This part takes the torque from a gearmotor's shaft to the wheel of a floor scrubber, and keeps the wheel's bearings in. Datum: the wheel's outer seat face. The shaft is 20 mm across, carries a 6 × 6 key 14 mm long that stands 2.5 mm proud, and ends 16 mm outside the datum. The wheel has a 55 mm bore. In it, 7 mm below the datum, lies the outer ring of the last bearing, 48 to 55 mm across; a circlip 36 mm across stands beside it and must stay free. Four shoulder screws on a 74 mm circle enter the wheel through rubber bushes, 12 mm outside and made for an 8 mm wall. The wheel's dish is 140 mm across. Peak torque is 50 N m, both ways. Shaft and wheel may be slightly out of line. We need 400 a year.

The key decides the material. 50 N m at 10 mm radius is 5,000 N on a flank of 14 × 2.5 mm, 143 MPa, reversing at each stop. Aluminium would wear there, so I use C45, turned from bar, broached and blackened.

The bore is 15 mm long, to hold the whole key, in a hub 38 mm across that leaves 6 mm of steel over the keyway. The flange is 94 mm across and 8 thick, as the bushes ask. Four 12 mm holes take them, and each bush passes 50 / 0.037 / 4 = 340 N.

On the inside a ring 7 mm deep reaches the bearing. It is 49 to 54 mm across, so it touches only the outer race and passes round the circlip. It is about 1 mm smaller than the wheel's bore on purpose: the shaft, not this ring, settles where the cap runs, and the rubber gives by what the wheel is out of line with it.

The model, in build123d:

```python
"""Drive cap. z runs outward along the axle; the datum, the wheel's outer seat face, lies at z = 53 (CAP_Z)."""

from build123d import *

CAP_PCD = 74
SHAFT_D, KEY_W, KEYWAY_TO = 20, 6, 12.8


def outline(points, radius=0, plane=Plane.XY):
    with BuildSketch() as shape:
        with BuildLine():
            Polyline(*points, close=True)
        make_face()
        if radius:
            fillet(shape.vertices(), radius)
    face = shape.face()
    return plane * (face if face.normal_at().Z > 0 else -face)


def turned(profile):
    """Half the section of a round piece, from (radius, z)."""
    return outline(profile, plane=Plane.XZ)


def block(x, y, z, radius=0, grow=0):
    """A box between limits with rounded edges, grown all round."""
    box = Solid.make_box(*(hi - lo + 2 * grow for lo, hi in (x, y, z)), Plane((x[0] - grow, y[0] - grow, z[0] - grow)))
    return box.fillet(radius + grow, box.edges()) if radius else box


BEARING_Z = 20
BEARING_W = 13
BEARING_END = BEARING_Z + 2 * BEARING_W
CAP_Z, CAP_HUB, CAP_FLANGE, CAP_BUSH = 53, 15, 8, 12
DRIVE_CAP = [(24.5, BEARING_END), (26.5, BEARING_END), (27, BEARING_END + 0.5), (27, CAP_Z), (47, CAP_Z), (47, CAP_Z + CAP_FLANGE), (19, CAP_Z + CAP_FLANGE), (19, CAP_Z + CAP_HUB - 1),
             (18, CAP_Z + CAP_HUB), (SHAFT_D / 2, CAP_Z + CAP_HUB), (SHAFT_D / 2, CAP_Z), (24.5, CAP_Z)]


def keyway(z, length):
    return block((0, KEYWAY_TO), (-KEY_W / 2, KEY_W / 2), (z, z + length))  # DIN 6885


with BuildPart() as cap:
    revolve(turned(DRIVE_CAP), Axis.Z)
    add(keyway(CAP_Z, CAP_HUB), mode=Mode.SUBTRACT)
    with PolarLocations(CAP_PCD / 2, 4, 45):
        Hole(CAP_BUSH / 2)

result = cap.part
```
